Two halves of a robot's riser skin leave a gap 256 mm wide at the front, with plugs and terminals behind it. What closes the gap must come off quickly for service and stand up to knocks. From the gap's centre, the halves' four mounting screws are at ±138 across, 20 below and 22 above, and should be hidden too. Four standoffs with M4 threads are ready at ±162 across and ±32 in height, and they end 13.5 mm in front of the skin. Above and below there is room to 42 mm from the centre. The riser is used indoors, and we make 200 a year.

A flat sheet on those standoffs would leave an open slot all round, so I make a shallow pan whose four lips reach back to the skin.

It is 340 x 81 mm, in 1.5 mm DC01, laser cut, bent and powder coated. That covers the gap and the hidden screws, and leaves almost 6 mm of sheet outside the standoffs' holes. The face rests on the standoffs, so its front is 15 mm ahead of the skin. The lips are 14.8 mm deep and stop 0.2 mm short of it, so the screws clamp on the standoffs and the lips don't scratch the paint.

The lips also stiffen the long face against a blow. They end 3.2 mm short of each corner, which gives the bends relief and avoids welding. Four 4.5 mm holes are all that holds it, so four screws open the riser.

The model, in CadQuery:

```python
"""Front panel."""

import cadquery as cq

CLEAR = {3: 3.4, 4: 4.5, 5: 5.5, 6: 6.6, 8: 9.0}
SEAM_GAP = 0.2
SKIN_T = 1.5
PANEL = (340, 15, 81)
PANEL_SCREW_X, PANEL_SCREW_Z = 162, (318, 382)


def bent(across, along, lip, t, r):
    """Channel of bent sheet along Y, its outer face on z = 0; r is the inside radius."""
    outer = (
        cq.Workplane("XY", origin=(0, 0, -lip))
        .box(across, along, lip, centered=(True, True, False))
        .edges("|Y and >Z")
        .fillet(r + t)
    )
    inner = (
        cq.Workplane("XY", origin=(0, 0, -lip))
        .box(across - 2 * t, along, lip - t, centered=(True, True, False))
        .edges("|Y and >Z")
        .fillet(r)
    )
    return outer.cut(inner)


def make_dark_panel():
    """A shallow pan, its face on z = 0."""
    (w, deep, h), corner = PANEL, 2 * SKIN_T
    lip = deep - SEAM_GAP
    relief = 2 * (corner + SEAM_GAP)
    sides = bent(w, h - relief, lip, SKIN_T, SKIN_T)
    top_and_bottom = bent(h, w - relief, lip, SKIN_T, SKIN_T).rotate((0, 0, 0), (0, 0, 1), 90)
    screw_holes = (
        cq.Workplane("XY")
        .rarray(2 * PANEL_SCREW_X, PANEL_SCREW_Z[1] - PANEL_SCREW_Z[0], 2, 2)
        .circle(CLEAR[4] / 2)
        .extrude(-SKIN_T)
    )
    return sides.union(top_and_bottom).cut(screw_holes)


result = make_dark_panel()
```
